A folding wing of a landing deck is held up by a sliding prop between two posts, each 30 mm square, whose middles are 145 mm apart. The prop passes through a 15.4 mm square window in the deck's post and enters a 21 mm wide notch in the wing's post, where it stops against a set screw 6 mm beyond that post's middle. In the deck's post an M8 lever with a 90° cone point locks it, and opposite the lever an M6 screw keeps it from being lost. In the middle of the wing's post a second M8 lever, on the same side but with a flat point, clamps it against an M8 backing screw opposite. Drawn back, it must leave the space between the posts free. A person on the wing pushes it with 4.3 kN, a landing with 1.9 kN. Two are made a year and are worked by hand outdoors.

Bright 15 mm square bar fits the window with 0.4 mm of play as bought, so only details are milled. It is sawn to 176 mm, which leaves a 10 mm tail behind the deck's post to pull on.

The push leaves the bar through a cone seat, 3 mm deep, 25 mm from the tail. The lever's point bears there on about 8 mm²: 240 MPa in a landing and 530 MPa under a person. Mild steel would dent, so the bar is C45; a person may still leave a mark.

A groove 7 mm wide and 5 mm deep in the opposite face takes the M6 screw. Its 143 mm length gives 137 mm of travel, and the nose then ends 1 mm inside the deck's post.

The last 2 mm taper to 11 mm square, so the nose finds the notch. Zinc plating keeps the bar sliding.

The model, in build123d:

```python
"""Stay bar."""

from build123d import *

LOW = (Align.CENTER, Align.CENTER, Align.MIN)
SEAM_X = 353
HINGE_DROP = 11
STAY_POST = (30, 30, 4)
STAY_POST_L = 82
STAY_BAR = 15
WING_POST_X = 412
DECK_POST_X = SEAM_X - (STAY_POST_L - HINGE_DROP) - STAY_POST[0] / 2  # the folded wing's post stands against this one
STAY_TAIL, STAY_REACH, STAY_NOSE = 10, 6, 2  # the bar ends STAY_REACH past the middle of the wing's post, against the screw that sets the wing level
STAY_SPAN = WING_POST_X + STAY_REACH - DECK_POST_X
STAY_L, STAY_TRAVEL = STAY_SPAN + STAY_POST[0] / 2 + STAY_TAIL, STAY_SPAN - STAY_POST[0] / 2 + 1
STAY_GROOVE, STAY_SCREW = (7, 5), 6  # wide, deep; a screw in the deck's post rides in it and stops the bar both ways
STAY_SEAT = 3  # the inner lever's point locks the bar in a cone seat this deep; the outer one clamps it against a backing screw
STAY_SEAT_AT, STAY_TIP = STAY_L / 2 - STAY_SPAN, STAY_BAR - 2 * STAY_NOSE
STAY_GROOVE_AT, STAY_GROOVE_L = STAY_SEAT_AT + STAY_TRAVEL / 2, STAY_TRAVEL + STAY_SCREW

with BuildPart() as bar:
    for x, side in ((-STAY_L / 2, STAY_BAR), (STAY_L / 2 - STAY_NOSE, STAY_BAR), (STAY_L / 2, STAY_TIP)):
        with BuildSketch(Plane.YZ.offset(x)):
            Rectangle(side, side)
    loft(ruled=True)
    with Locations((STAY_SEAT_AT, 0, -STAY_BAR / 2)):
        Cone(STAY_SEAT, 0, STAY_SEAT, align=LOW, mode=Mode.SUBTRACT)
    with BuildSketch(Plane.XY.offset(STAY_BAR / 2)):
        with Locations((STAY_GROOVE_AT, 0)):
            SlotOverall(STAY_GROOVE_L, STAY_GROOVE[0])
    extrude(amount=-STAY_GROOVE[1], mode=Mode.SUBTRACT)

result = bar.part
```
